This part carries the right-hand bearing of a spring-charging shaft in a welded sheet-steel case. Take the left face of the 4 mm partition it sits in as zero, positive to the right.

The bearing is a drawn-cup needle type, 20 x 26 x 10, and its outer end belongs at +7.5. A thrust washer, 20 x 32, turns with the shaft and has its face at −10; it must find a flat to run against. On the other side a crank sweeps past at +8. The shaft's other bearing is 133 mm away, and both must be in line once the case has been welded. A 34 mm hole in the side wall, at +108, is in line with the shaft. Radial load is up to 1.3 kN. We need 1,200 a year.

A drawn cup takes its roundness from its seat, and welding distorts a seat. So I make a plain ring of S235, turned from tube with 0.8 mm left in the bore, weld it into the partition, and bore it in line with its fellow through the hole in the side wall. The finished bore is 25.98, which grips the 26 mm cup.

The ring is 17 long, from −9.5 to +7.5. That leaves 0.5 mm to the thrust washer and 0.5 mm to the crank. The bearing fills the right-hand 10 mm; the other 7 reach back to give the washer its face. At 38 outside, the wall is 6 mm thick, and the ring stands out on both sides of the sheet, which gives the weld a corner. All edges have a 0.4 chamfer, which also leads the cup in.

CAD program (build123d, mm):

```python
"""Camshaft boss. z runs to the right from the ring's left end, which lies 9.5 to the left of the partition's left face."""

from build123d import *

CUP = 0.02
EDGE = 0.4  # chamfer on turned ends and bores
CAM_BOSS_LONG = (10, 17)
CAM_BOSS_D = 38
NEEDLE_D = 26


def lathed(*profile, bore=0, lead=0, rounds=()):
    """A round piece from its outside (radius, z), rising; lead chamfers the bore, and rounds lists (corner's number, radius)."""
    with BuildPart() as piece:
        with BuildSketch(Plane.XZ) as section:
            Polygon((bore / 2, profile[0][1]), *profile, (bore / 2, profile[-1][1]), align=None)
            if lead:
                chamfer(section.vertices().group_by(Axis.X)[0], lead)
            for k, radius in rounds:
                fillet(section.vertices().sort_by_distance(profile[k])[0], radius)
        revolve(axis=Axis.Z)
    return piece.part


outside = CAM_BOSS_D
bore = NEEDLE_D - CUP
length = CAM_BOSS_LONG[1]

r = outside / 2

result = lathed((r - EDGE, 0), (r, EDGE), (r, length - EDGE), (r - EDGE, length), bore=bore, lead=EDGE)
```
